A flat battery roll is wound from a positive strip, a negative strip and two separators. This is the negative strip with its current take-off. Datum: centre of the roll's lower end.

- Roll: 170 mm wide, at most 27.3 mm thick.
- Separators: 0.02 mm thick, 0 to 123.6 mm high.
- Positive: 38 turns, 0.18 mm thick, 3.0 to 120.6 mm high, storing 5.3 mAh/cm² over both faces. The negative must face all of it with at least a tenth more capacity, or lithium plates out.
- Connector: a copper wing with its underside at 129.4 mm, from x = 17 to 48 and y = -10.4 to 8.6 mm.
- The roll must swing out flat while the connector is welded to its pole.
- 37.5 A continuous, in electrolyte.
- 2,000,000 a year.

Copper does not take up lithium at this potential, so the carrier is copper foil, 0.01 mm thick. Graphite brings the strip to 0.12 mm. At 1.6 g/cm³ and 0.34 Ah/g the coating stores 6.0 mAh/cm², 14% more than the positive.

The strip runs from 1.5 to 122.1 mm. It overhangs the positive by 1.5 mm at each edge and stays 1.5 mm inside the separators. With 39 turns it also lies inside and outside every positive turn. The turns are drawn as six closed bands of the same volume.

Each half turn has a bare tab 30 mm wide, centred at x = 32. The 78 tabs make a bundle 0.78 mm thick, or 23 mm², so 37.5 A gives 1.6 A/mm².

The bundle runs outward, folds back round a 0.6 mm inside radius and lies 14 mm along the wing for an ultrasonic weld. Opened out, this fold lets the roll lie flat.

The part in build123d (millimetres):

```python
"""Negative electrode."""

from math import cos, radians, tan
from build123d import *

HEIGHT = 140
FILM = 0.1
PATCH_T = 0.5
BASE_T = 1
CAN_Z, LID_TOP = 2 * FILM, HEIGHT - PATCH_T - FILM
LID_T = 3
LID_Z = LID_TOP - LID_T
FLANGE_T = 2.5
STOP_T = 1.5
POLE_Z = LID_Z - STOP_T - FLANGE_T
PLATE_T = 1.5
PAD_H = 9.5
PLATE_Z = LID_Z - PLATE_T
SPACER_T = 0.5
BAG_Z = CAN_Z + BASE_T + SPACER_T
TURNS, BANDS = 38, 5  # the negative has one turn more; the dry rolls leave 7 % of the can's depth to swell into
POSITIVE_T, NEGATIVE_T, SEPARATOR_T = 0.18, 0.12, 0.02  # coated on both faces
CU_FOIL = 0.01
ROLL_W, EYE, OVERHANG = 170, 1, 1.5
ROLL_Z = BAG_Z + FILM
ROLL_H = PLATE_Z - PAD_H - ROLL_Z
NEGATIVE_H = ROLL_H - 2 * OVERHANG
POSITIVE_BAND = TURNS * POSITIVE_T / BANDS
NEGATIVE_BAND = (TURNS + 1) * NEGATIVE_T / (BANDS + 1)
SEPARATOR_BAND = (TURNS + 2) * SEPARATOR_T / (BANDS + 1)
BAND_PITCH = POSITIVE_BAND + NEGATIVE_BAND + 2 * SEPARATOR_BAND
NEGATIVE_RADII = [EYE / 2 + SEPARATOR_BAND + k * BAND_PITCH for k in range(BANDS + 1)]
ROLL_R = NEGATIVE_RADII[-1] + NEGATIVE_BAND + SEPARATOR_BAND
ROLL_FLAT = ROLL_W - 2 * ROLL_R
TAB_X, TAB_W, TAB_LAP = 32, 30, 14
FOLD_Y, FOLD_R, FOLD_SLOPE = 10, 0.6, 7  # opened out, the fold lets its roll lie flat beside the lid
CU_BUNDLE = 2 * (TURNS + 1) * CU_FOIL
LINK_T = 1.2
LINK_Z = POLE_Z - LINK_T


def bands(radii, thickness):
    """An electrode's turns, seen along the roll's axis."""
    with BuildSketch() as turns:
        for r in reversed(radii):
            SlotCenterToCenter(ROLL_FLAT, 2 * (r + thickness))
            SlotCenterToCenter(ROLL_FLAT, 2 * r, mode=Mode.SUBTRACT)
    return turns.sketch


def hairpin(radius, thickness, lap, leg):
    """A fold about the origin, of this inner radius: a level lap above, and a leg that slopes away below."""
    middle = radius + thickness / 2
    with BuildSketch() as fold:
        with BuildLine():
            Line((lap, middle), (0, middle))
            turn = CenterArc((0, 0), middle, 90, 180 - FOLD_SLOPE)
            PolarLine(turn @ 1, leg, -FOLD_SLOPE)
        trace(line_width=thickness)
    return fold.sketch


radii = NEGATIVE_RADII
thickness = NEGATIVE_BAND
height = NEGATIVE_H
tab_x = TAB_X
bundle = CU_BUNDLE

turns, reach = bands(radii, thickness), radii[-1] + thickness
fold, slope = Vector(-FOLD_Y, LINK_Z - ROLL_Z - bundle - FOLD_R), radians(FOLD_SLOPE)
root = fold.Y - FOLD_R / cos(slope) - (FOLD_Y + reach) * tan(slope)
neck = [fold + Vector(FOLD_Y, -FOLD_R - t).rotate(Axis.Z, -FOLD_SLOPE) for t in (0, bundle)]
with BuildPart() as foil:
    with BuildSketch(Plane.XY.offset(ROLL_H / 2)):
        add(turns)
    extrude(amount=height / 2, both=True)
    with BuildSketch(Plane.XY.offset(root)):
        add(turns)
        with Locations((tab_x, 0)):
            Rectangle(TAB_W, 2 * ROLL_R, mode=Mode.INTERSECT)
    extrude(amount=(ROLL_H + height) / 2 - root)
    with BuildSketch(Plane.YZ.offset(tab_x)):  # fan and bundle of foils as one solid
        Polygon((-reach, root), (reach, root), *neck, align=None)
        with Locations(fold):
            add(hairpin(FOLD_R, bundle, TAB_LAP, FOLD_Y))
    extrude(amount=TAB_W / 2, both=True)

result = foil.part
```
